A rover looks ahead through a barrel camera, 32 mm across, that passes through its 3 mm front panel and needs a mount that holds it, shades its lens and keeps rain out of the hull. With the panel's outer face as datum, the camera's front edge stands 40 mm out and its lens is set at 35 mm, from where a cone of 100 degrees must stay clear; the panel has a 33 mm hole and three 3.4 mm holes on a 42 mm circle, reached from inside. The camera slides in from the front and must be fixed and freed from outside; a vent leaves 31 mm round the axis, the mount may stand out 92 mm before it leads the tyres, and two are made a year.

Holding, shading and sealing all lie round one axis, so the mount is a turned 6061-T6 tube, 50 mm across and 48 mm long, painted.

A 32.2 mm bore guides the camera up to 28 mm from the panel. From there the bore opens to 43 mm, and the tube runs 8 mm past the camera as a hood. The rim lies 21.5 mm off the axis and 13 mm ahead of the lens seat, so the view is free to 58 degrees each side, against the 50 asked.

At the panel a seat 35.2 mm across and 2.7 mm deep takes a 32 x 2 O-ring. The ring has 1.6 mm of radial room, so it is squeezed by a fifth on the camera's barrel. Three blind M3 threads, 8 mm deep, take screws from inside without opening a leak. The ring seals only the barrel, so the tube's face is bedded on the panel in flange sealant, laid outside the ring's seat and round the screws; without it, rain would creep behind the tube to the panel's holes.

An M4 set screw from below, 19 mm out, locks the camera.

The model, in CadQuery:

```python
"""Camera bezel. The panel's outer face is z = 0 and z points forward, out of the panel; the rover's down is -y, here called FRONT."""

import cadquery as cq

PITCH = {3: 0.5, 4: 0.7, 5: 0.8, 6: 1, 8: 1.25, 10: 1.5, 16: 2}
CORE = {3: 2.5, 4: 3.3, 5: 4.2, 6: 5, 8: 6.8, 10: 8.5}
BEZEL_D, BEZEL_L, BEZEL_SEAT, BEZEL_MOUTH, BEZEL_CIRCLE, PANEL_CAMERA_D = 50, 48, 28, 43, 42, 32
BEZEL_SET_SCREW, BEZEL_THREAD = 19, 8  # from the panel
BEZEL_RING_SEAT, BEZEL_RING_DEPTH = 35.2, 2.7  # O-ring 32 x 2

outer = BEZEL_D / 2
mouth = BEZEL_MOUTH / 2
bore = (PANEL_CAMERA_D + 0.2) / 2
ring_seat = BEZEL_RING_SEAT / 2

bezel = (
    cq.Workplane("XZ")
    .polyline([
        (ring_seat, 0.3), (ring_seat + 0.3, 0),
        (outer - 0.5, 0), (outer, 0.5),
        (outer, BEZEL_L - 1), (outer - 1, BEZEL_L),
        (mouth + 0.5, BEZEL_L), (mouth, BEZEL_L - 0.5),
        (mouth, BEZEL_SEAT),
        (bore + 0.5, BEZEL_SEAT), (bore, BEZEL_SEAT - 0.5),
        (bore, BEZEL_RING_DEPTH),
        (ring_seat, BEZEL_RING_DEPTH),
    ])
    .close()
    .revolve(360, (0, 0), (0, 1))
)

# Tapped so deep, and drilled three pitches deeper.
screws = cq.Workplane("XY").polarArray(BEZEL_CIRCLE / 2, 90, 360, 3)
threads = screws.circle(3 / 2).extrude(BEZEL_THREAD)
cores = (
    cq.Workplane("XY")
    .polarArray(BEZEL_CIRCLE / 2, 90, 360, 3)
    .circle(CORE[3] / 2)
    .extrude(BEZEL_THREAD + 3 * PITCH[3])
)
set_screw = cq.Workplane("XZ", origin=(0, 0, BEZEL_SET_SCREW)).circle(4 / 2).extrude(BEZEL_D)

result = bezel.cut(threads).cut(cores).cut(set_screw)
```
